A robot's forearm is to be lengthened by a hollow piece between its housing and the wrist's reducer. The two faces to be joined are 565 mm apart; the rear one is the datum.

Rear: a 150 mm bore, 32 mm deep, and twelve M10 threads on a 192 mm circle, from 15°. Front: the reducer's rear spigot, 150 mm across and 20 mm long, its flange of 205 mm, twelve M8 threads on a 186 mm circle, from 15°, and a 6 mm dowel at the top of that circle. Opposite the dowel, an M12 cartridge must guide a 6 mm zeroing pin into the reducer.

A 50 mm tube spins in the centre. A smooth stainless sleeve, 218 mm inside, is to be carried round the piece. Both screw rings are tightened from between the ends, with a straight nutrunner.

Bending at the rear is 2,700 N m, twice that in a hard stop. 300 a year.

The nutrunner shapes this piece. Its screws stand on circles of 186 and 192 mm, so the body between the flanges must be slim. I make it a spool: two flanges of 218 mm, 25 mm thick at the rear and 40 mm at the front, and a waist of 140 mm. That leaves 23 mm between the waist and the axes of the inner screws.

The bore is 100 mm, well clear of the spinning tube, and leaves a 20 mm wall. At 2,700 N m the waist sees 14 MPa, and 27 MPa in a hard stop, which heat-treated A356 bears.

A round spool casts well in a split pattern with one straight core. Waist and bore stay as cast; flanges and fits are turned. The rear has a 150 mm spigot, 10 mm long, the front a pilot 22 mm deep for the reducer's 20 mm.

Only the web behind that pilot, at a radius of 75 mm, joins the front flange to the waist. In a 25 mm flange it would be 3 mm thick. At the rear's 2,700 N m, which is more than the front gets, it would see 51 MPa in shear, and 102 MPa in a hard stop, with its bending on top: too weak. So the front flange is 40 mm thick, which leaves an 18 mm web at 8.5 MPa in shear, 17 MPa in a hard stop. The M8 screws pull 18 mm outside it and bend it at about 41 MPa, 82 MPa in a hard stop, which heat-treated A356 bears too. These screws and the zeroing pin must be 15 mm longer than for a 25 mm flange.

The flange rims carry the sleeve, with four M5 threads in each. The front flange also has the dowel hole and the M12 thread.

The part in CadQuery (millimetres):

```python
"""Arm extension. Its rear face is z = 0; z points to the front, and y to the top."""

import cadquery as cq

PLAY = 0.1                           # on the diameter of a spigot
PITCH = {3: 0.5, 4: 0.7, 5: 0.8, 6: 1, 8: 1.25, 10: 1.5, 12: 1.75, 16: 2, 24: 3}
CLEAR = {3: 3.4, 4: 4.5, 5: 5.5, 6: 6.6, 8: 9, 10: 11, 12: 13.5, 16: 17.5, 24: 25}
GAUGE_PIN = 6                        # the service pin that zeroes the axes
DOWEL_L = {6: 16, 10: 24, 20: 60}    # ISO 2338


class R4:
    """A cycloidal reducer."""
    pilot = 150
    back = 50                        # the flange's rear face, behind the output face
    case_pcd = 186
    case_n = 12
    case_m = 8
    dowel = 6                        # one clocks the case, one the carrier


ARM_FRONT = 570
A4_X = 1185                          # output face of the A4 reducer
EXT_END = A4_X - R4.back
EXT_D, EXT_WAIST, EXT_BORE, EXT_FLANGE, EXT_SPIGOT, EXT_PCD = 218, 140, 100, 25, 150, 192         # the waist leaves room for a straight nutrunner
EXT_FRONT = 40                       # the front flange: thicker, for a sound web behind the reducer's pilot
EXT_L, EXT_COLLAR = EXT_END - ARM_FRONT, 5


def turned(profile):
    """A body of revolution about z from (radius, z) corners."""
    return cq.Workplane("XZ").polyline(profile).close().revolve(360, (0, 0, 0), (0, 1, 0))


def dowel_hole(d, play=PLAY):
    """A reamed hole, entering at the origin along -z; the drill leaves its point."""
    r, drill, depth = (d + play) / 2, d - 0.1, DOWEL_L[d] / 2 + 1.5
    return turned([(0, 1), (r, 1), (r, -depth), (drill / 2, -depth), (0, -depth - 0.3 * drill)])


def tapped(m, depth):
    """A tapped hole, entering at the origin along -z; the drill leaves its point."""
    drill, full = round(m - PITCH[m] + 0.01, 1), depth + 3 * PITCH[m]
    return turned([(0, 1), (m / 2, 1), (m / 2, -depth), (drill / 2, -depth), (drill / 2, -full), (0, -full - 0.3 * drill)])


# turned body
r, waist, bore, spigot, pilot = EXT_D / 2, EXT_WAIST / 2, EXT_BORE / 2, EXT_SPIGOT / 2, (R4.pilot + PLAY) / 2
near, far, deep, root = EXT_FLANGE + EXT_COLLAR, EXT_L - EXT_FRONT - EXT_COLLAR, EXT_L - 22, waist + 3.4
part = turned([
    (bore, -10), (spigot, -10), (spigot, 0), (r, 0),
    (r, near - EXT_COLLAR), (root, near - EXT_COLLAR), (root, near), (waist, near),
    (waist, far), (root, far), (root, far + EXT_COLLAR), (r, far + EXT_COLLAR),
    (r, EXT_L), (pilot, EXT_L), (pilot, deep), (bore, deep)])
# the two ends of the waist
part = part.edges("%CIRCLE").edges(cq.selectors.RadiusNthSelector(1)).fillet(3)

# case dowel
part = part.cut(dowel_hole(R4.dowel).translate((0, R4.case_pcd / 2, EXT_L)))

# zero cartridge's thread, and the gauge pin's way on to the next link: reached with a sleeve half off
gauge = (0, -R4.case_pcd / 2, EXT_L - EXT_FRONT)
part = part.cut(tapped(12, 12).rotate((0, 0, 0), (1, 0, 0), 180).translate(gauge))
part = part.cut(cq.Workplane("XY", origin=gauge).circle((GAUGE_PIN + 1) / 2).extrude(EXT_FRONT))

# arm housing
part = part.cut(
    cq.Workplane("XY")
    .polarArray(EXT_PCD / 2, 15, 360, 12)
    .circle(CLEAR[10] / 2)
    .extrude(EXT_FLANGE))

# A4 case
part = part.cut(
    cq.Workplane("XY", origin=(0, 0, EXT_L))
    .polarArray(R4.case_pcd / 2, 180 / R4.case_n, 360, R4.case_n)
    .circle(CLEAR[R4.case_m] / 2)
    .extrude(-EXT_FRONT))

# sleeve
sleeve_screw = tapped(5, 11).rotate((0, 0, 0), (0, 1, 0), 90)
for a in (60, -60, 120, -120):
    for z in (EXT_FLANGE / 2, EXT_L - EXT_FLANGE / 2):
        part = part.cut(sleeve_screw.translate((EXT_D / 2, 0, z)).rotate((0, 0, 0), (0, 0, 1), a))

result = part
```
